- Holds the blind fingertip end of a bellows on an exercise glove, and passes the bellows' push and pull to a foot on the cloth.
- Datum: the bellows' axis at the middle of its last plain land; x toward the fingertip.
- Bellows: the land is 8 mm across and 4.6 mm long. Behind it are folds 15.6 mm across. In front is a blind knob 10.6 mm across, from x 2.35 to 5.9. It is soft.
- Foot: the cloth lies 9.3 mm below the axis. The foot has a waist 11.9 mm wide in a gap 4.8 mm long, undercut to 10.4 mm below a ledge 1.1 mm above the cloth. Ribs beside the gap rise to 2.2 mm.
- Loads along x: 9.2 N forward from the folds, 5.6 N backward from the knob.
- The wearer touches it. It goes on from above, after the foot is fixed.
- Yearly need: 100,000.

Since the cap comes down from above, everything that it grips must enter from below. The land passes through a throat of 7.2 mm, which squeezes the soft 8 mm tube, and seats in a bore of about 8 mm. The folds then push on the rear face. In front of the bore is a pocket for the knob with 0.1 mm of play round it, so the backward pull lands on the wall round the bore.

Two legs hold the cap down. They are 1.1 mm thick and freed by 1 mm slits, which makes them about 5 mm long to the hook. To pass the waist a hook moves 0.6 mm: 1.5 × 1.1 × 0.6 / 5² is 4% strain, which HDPE takes once or a few times. The body stops 0.15 mm above the ribs, so it can be pressed a little further and the hooks drop in.

The front leans back by 8° and has 1.5 mm edges at its top and sides, so clothing slides over it. Its lower edge is left sharp, though, and the slits run out through the front, about 1.2 mm wide; a loose thread can still catch there. The part is injection moulded and parted at the mouth; one slide from below forms the knob's pocket.

The part in FreeCAD (millimetres):

```python
"""Tip cap. It clips over the bellows' last land: the folds push on its rear face, and under vacuum the knob pulls on its front one."""

import math
import FreeCAD as App
import Part
from FreeCAD import Vector

DRAFT = 1
ROOT_R = 4
KNOB_R = 5.3
KNOB_L = 3.6
HOOP_W = 4.6
HOOP_R = 7.1
AXIS_H = 9.3
TOE_T = 1.1
LEG_T, LEG_GAP, LEG_ROOT, HOOK, CLIP_PLAY, CLIP_DRAFT = 1.1, 1, 3.2, 0.6, 0.05, 0.6
THROAT = 7.2
OVERTRAVEL = 0.15  # the cap can be pressed this far below its place, so that its hooks pass the ledges of its foot
LEG_Y = HOOP_R - LEG_T
TIP_L = 8.5
LEAD_IN = 0.3
CROWN_W = 6.5
CROWN_H = 6.7
SHOULDER_H = 1


def slope(length, angle=DRAFT):
    return length * math.tan(math.radians(angle))


def polygon(points):
    return Part.Face(Part.makePolygon(points + points[:1]))


def tapered(face, direction, taper):
    """The face extruded along the direction; it narrows by the taper, or widens if that is negative."""
    end = face.makeOffset2D(-slope(direction.Length, taper), 2).Wires[0]
    return Part.makeLoft([face.OuterWire, end.translated(direction)], True, True)


def spun(points):
    """The solid of a half section, (x, r) about X."""
    return polygon([Vector(x, r, 0) for x, r in points]).revolve(Vector(0, 0, 0), Vector(1, 0, 0), 360)


def arch(x):
    """The cap's section, with a flat along its crown."""
    width, height = HOOP_R - CROWN_W / 2, CROWN_H - SHOULDER_H
    radius = (width**2 + height**2) / (2 * width)
    middle = math.atan2(height, radius - width) / 2
    mid_y = HOOP_R - radius + radius * math.cos(middle)
    mid_z = SHOULDER_H + radius * math.sin(middle)

    shoulders = [Vector(x, side * HOOP_R, SHOULDER_H) for side in (-1, 1)]
    crown = [Vector(x, side * CROWN_W / 2, CROWN_H) for side in (-1, 1)]
    low = OVERTRAVEL - HOOP_R
    edges = Part.makePolygon([shoulders[0], Vector(x, -HOOP_R, low), Vector(x, HOOP_R, low), shoulders[1]]).Edges
    edges.append(Part.Arc(shoulders[1], Vector(x, mid_y, mid_z), crown[1]).toShape())
    edges.append(Part.LineSegment(crown[1], crown[0]).toShape())
    edges.append(Part.Arc(crown[0], Vector(x, -mid_y, mid_z), shoulders[0]).toShape())
    return Part.Face(Part.Wire(edges))


def with_legs(body, parting):
    """Two slits free the arch's legs, whose hooks snap under the waist of a foot"""
    catch, low = TOE_T - AXIS_H - CLIP_PLAY, CLIP_PLAY - AXIS_H
    leg_points = [
        (HOOP_R, -LEG_ROOT),
        (LEG_Y, -LEG_ROOT),
        (LEG_Y, catch),
        (LEG_Y - HOOK - CLIP_PLAY, catch),
        (LEG_Y - HOOK - CLIP_PLAY, catch - 0.25),
        (LEG_Y + CLIP_PLAY, low),
        (HOOP_R, low),
    ]
    leg_face = polygon([Vector(parting, y, z) for y, z in leg_points])

    r = LEG_GAP / 2
    inner, middle, outer = LEG_Y - LEG_GAP, LEG_Y - r, LEG_Y
    top, bottom = -LEG_ROOT, -LEG_ROOT - 2 * HOOP_R
    a, b = Vector(parting, inner, top - r), Vector(parting, outer, top - r)
    c, d = Vector(parting, outer, bottom + r), Vector(parting, inner, bottom + r)
    slit_face = Part.Face(Part.Wire([
        Part.Arc(a, Vector(parting, middle, top), b).toShape(),
        Part.LineSegment(b, c).toShape(),
        Part.Arc(c, Vector(parting, middle, bottom), d).toShape(),
        Part.LineSegment(d, a).toShape(),
    ]))

    for reach in (end - parting for end in (-HOOP_W / 2, HOOP_W / 2) if end != parting):
        slit = tapered(slit_face, Vector(3 * reach, 0, 0), -CLIP_DRAFT)
        leg = tapered(leg_face, Vector(reach, 0, 0), CLIP_DRAFT)
        body = body.cut([slit, slit.mirror(Vector(0, 0, 0), Vector(0, 1, 0))])
        body = body.fuse([leg, leg.mirror(Vector(0, 0, 0), Vector(0, 1, 0))])
    return body.removeSplitter()


def land_seat(side, reach=0.0):
    """Half section of the seat of a bellows' land, from its mouth inward; it closes on the land by its draft."""
    mouth = HOOP_W / 2 - LEAD_IN
    radius = ROOT_R + slope(mouth + reach, CLIP_DRAFT) - 0.02
    return [(side * HOOP_W / 2, 0), (side * HOOP_W / 2, radius + LEAD_IN), (side * mouth, radius), (-side * reach, ROOT_R - 0.02)]


def throat(side, depth):
    """The slot through which the cap goes over the land, from that face inward"""
    half = [(THROAT / 2, 0), (THROAT / 2, -LEG_ROOT), (ROOT_R, -HOOP_R), (ROOT_R, -AXIS_H)]
    points = [(-y, z) for y, z in half] + half[::-1]
    face = polygon([Vector(side * HOOP_W / 2, y, z) for y, z in points])
    return tapered(face, Vector(-side * depth, 0, 0), CLIP_DRAFT)


def knob_pocket(depth=AXIS_H):
    """The room of the bellows' knob in the tip cap, open below"""
    r, length = KNOB_R + 0.1, KNOB_L + 0.2
    x = HOOP_W / 2 + slope(r)
    room = polygon([
        Vector(x, -2 * r, r + 1),
        Vector(x + length, -2 * r, r + 1),
        Vector(x + length, 2 * r, r + 1),
        Vector(x, 2 * r, r + 1),
    ])
    room = tapered(room, Vector(0, 0, -r - 1 - depth), -DRAFT)

    y, z = r * math.cos(math.radians(DRAFT)), r * math.sin(math.radians(DRAFT))
    right, left = Vector(0, y, z), Vector(0, -y, z)
    top = Part.Arc(right, Vector(0, 0, r), left).toShape()
    sides = Part.makePolygon([left, Vector(0, -r - slope(depth), -depth), Vector(0, r + slope(depth), -depth), right])
    section = Part.Face(Part.Wire([top] + sides.Edges))
    return room.common(section.extrude(Vector(TIP_L, 0, 0)))


body = tapered(arch(-HOOP_W / 2), Vector(TIP_L + HOOP_W, 0, 0), CLIP_DRAFT)

# The front face leans back by 8 degrees
front = Part.makeBox(20, 40, 40, Vector(0, -20, -20))
front.Placement = App.Placement(Vector(TIP_L, 0, 0), App.Rotation(Vector(0, 1, 0), -8))
body = body.cut(front)

front_face = max(body.Faces, key=lambda f: f.CenterOfMass.x)
front_edges = sorted(front_face.Edges, key=lambda e: e.CenterOfMass.z)
body = body.makeFillet(1.5, front_edges[1:])

body = body.cut([spun(land_seat(-1, HOOP_W) + [(HOOP_W, 0)]), throat(-1, HOOP_W + 1), knob_pocket()])

result = with_legs(body, -HOOP_W / 2)
Part.show(result)
```
